On a climbing robot, a nut on a 6 mm tie rod pushes a swinging lever to clamp the robot on its cable. Wanted: the piece between nut and lever.

Datum: the lever's outer face. The lever is 6 mm thick, with a 10.2 mm hole that has a flat 4.3 mm from its centre (on the side away from the lever's pivot, and parallel to the rod in the lever's middle position), and its inner side is open to a screw. The rod runs parallel to the face, 12.5 mm out, and passes the hole's centre line. It keeps its direction while the lever swings by 11° one way and 9° the other; the hole's centre is 17 mm from the lever's pivot. Between nut and piece lies a hardened flat washer, 17 mm across, which must stay square to the rod. The nut pushes with up to 2.7 kN. Dry outdoor use, 120 a year.

The washer stays square to the rod while the lever tilts, so it needs a round flank to rock on: a 16 mm cylinder, square to the lever. It touches along only about 5 mm of line, which makes roughly 1,600 MPa at 2.7 kN. The piece is therefore turned from 42CrMo4 and its head hardened.

The rod passes through a 10.8 mm cross hole, 12.5 mm out. A 9.5 mm hole would do only while the piece sits straight: at 11° the rod then needs 3 / cos 11° + 6.4 × tan 11° + 0.3 = 4.6 mm to each side, and would have 4.75. With the piece turned by the 4.5° that its spigot allows, the rod would need 3 / cos 15.5° + 6.4 × tan 15.5° + 0.4 = 5.3 mm there, and could jam before the lever's full swing, for want of 0.55 mm. The wall of the 10.8 mm hole is a little shorter, so in it the rod needs 3 / cos 15.5° + 5.9 × tan 15.5° + 0.4 = 5.15 mm, and has 5.4.

A 10 mm spigot with a flat at 4.2 mm fits the lever's hole with 0.1 mm of play all round, and keeps the cross hole in line with the rod to within arccos(4.2 / 5) − arccos(4.4 / 5) = 4.5°. It is 5.5 mm long, shorter than the lever is thick, so a screw in its M6 thread draws the shoulder tight. That thread stays soft. Against 2.7 kN × 12.5 mm = 34 N m, the screw must clamp the shoulder, 8 mm in radius, with at least 4.2 kN, which a high-strength M6 can give.

The part in FreeCAD (millimetres):

```python
"""Trunnion. Its screw and washer draw its shoulder onto the lever arm. The tie rod runs through it with room to swing, and the thrust washer rocks on its hardened flank."""

import math
import FreeCAD as App
import Part
from FreeCAD import Vector

CHEEK_X = 49.5  # from the robot's middle to the lever's inner face
ARM_T = 6
TRUNNION_D = 16
TRUNNION_SPIGOT = (10, 5.5)
TRUNNION_FLAT = 4.2
TRUNNION_THREAD = 9.6
TRUNNION_HOLE = 10.8  # room for the rod at 11° of swing, with the piece 4.5° askew on its flat
ROD_X = -68
PITCH = {3: 0.5, 4: 0.7, 5: 0.8, 6: 1, 8: 1.25, 12: 1.5, 20: 1.5}
LEFT = Vector(-1, 0, 0)


def turned(profile):
    """A piece revolved about z from its (radius, z) half section."""
    points = [Vector(u, 0, v) for u, v in profile]
    face = Part.Face(Part.makePolygon(points + points[:1]))
    return face.revolve(Vector(0, 0, 0), Vector(0, 0, 1), 360)


def blind(d, mouth, floor):
    """Half section of a blind thread, from the axis out to its last turn."""
    drill, end = (d - PITCH[d]) / 2, floor + math.copysign(1.5 * PITCH[d], floor - mouth)
    return [(0, end), (drill, end), (drill, floor), (d / 2, floor)]


TRUNNION_REACH = -ROD_X - CHEEK_X - ARM_T

r, (d, length), top = TRUNNION_D / 2, TRUNNION_SPIGOT, TRUNNION_REACH + TRUNNION_D / 2
trunnion = turned([(3, -length), (d / 2 - 0.3, -length), (d / 2, 0.3 - length), (d / 2, 0), (r, 0), (r, top - 0.8), (r - 0.8, top), (0, top),
                   *blind(6, -length, TRUNNION_THREAD - length)])
flat = Part.makeBox(2 * r, r - TRUNNION_FLAT, length, Vector(-r, TRUNNION_FLAT, -length))
hole = Part.makeCylinder(TRUNNION_HOLE / 2, TRUNNION_D + 2, Vector(r + 1, 0, TRUNNION_REACH), LEFT)

result = trunnion.cut(flat).cut(hole).removeSplitter()
Part.show(result)
```
